A small toy aircraft shows its heading by a light behind a window in its nose. Design that window. Datum: the inner face of the nose tab, on the hole's axis.

- The tab is polypropylene, 1.3 mm thick. Its hole is 3.0 mm across for the first 1.0 mm, then opens to 4.0 mm at the outer face.
- Two ribs, 0.8 mm wide and 1.6 mm apart, stand 1.2 mm behind the datum. The light comes between them.
- Above the axis there is 3.4 mm of room inside.
- It should look dark when the light is off.
- It must stay in without glue, and must not fall out forwards.
- A 30 g craft may land on it from 850 mm, with 0.25 J.
- Dry rooms; 200,000 a year.

Since the window may not leave forwards, I fit it from inside and give it a flange. The flange is 4.2 mm across, against a 3.0 mm hole, and 1 mm thick, which leaves 0.2 mm to the ribs. A knock on the nose pushes the lens back on to them before it can leave the hole.

The neck is 3.06 mm across and 1 mm long, the length of the straight bore. Its 0.06 mm of interference holds it without glue and stretches the hole by 2 %, which polypropylene bears.

In front is a dome 0.7 mm high. It stands 0.4 mm proud of the tab, so the light also shows from the side.

I mould it in smoked polycarbonate, which is tough enough for knocks and looks dark when unlit. The cavity is polished, and the gate sits on the flange's rim, where the tab hides its mark.

CAD program (build123d, mm):

```python
"""Nose lens."""

from build123d import *

BODY_WALL = 1
LENS_D = 3
LENS_RISE = 0.7
LENS_FLANGE_D, LENS_FLANGE, LENS_GRIP = 4.2, 1, 0.06

r, neck = (LENS_D + LENS_GRIP) / 2, BODY_WALL
with BuildPart() as lens:
    with BuildSketch(Plane.XZ):
        with BuildLine():
            Polyline((0, neck + LENS_RISE), (0, -LENS_FLANGE), (LENS_FLANGE_D / 2, -LENS_FLANGE), (LENS_FLANGE_D / 2, 0), (r, 0), (r, neck))
            TangentArc((0, neck + LENS_RISE), (r, neck), tangent=(1, 0))
        make_face()
    revolve(axis=Axis.Z)

result = lens.part
```
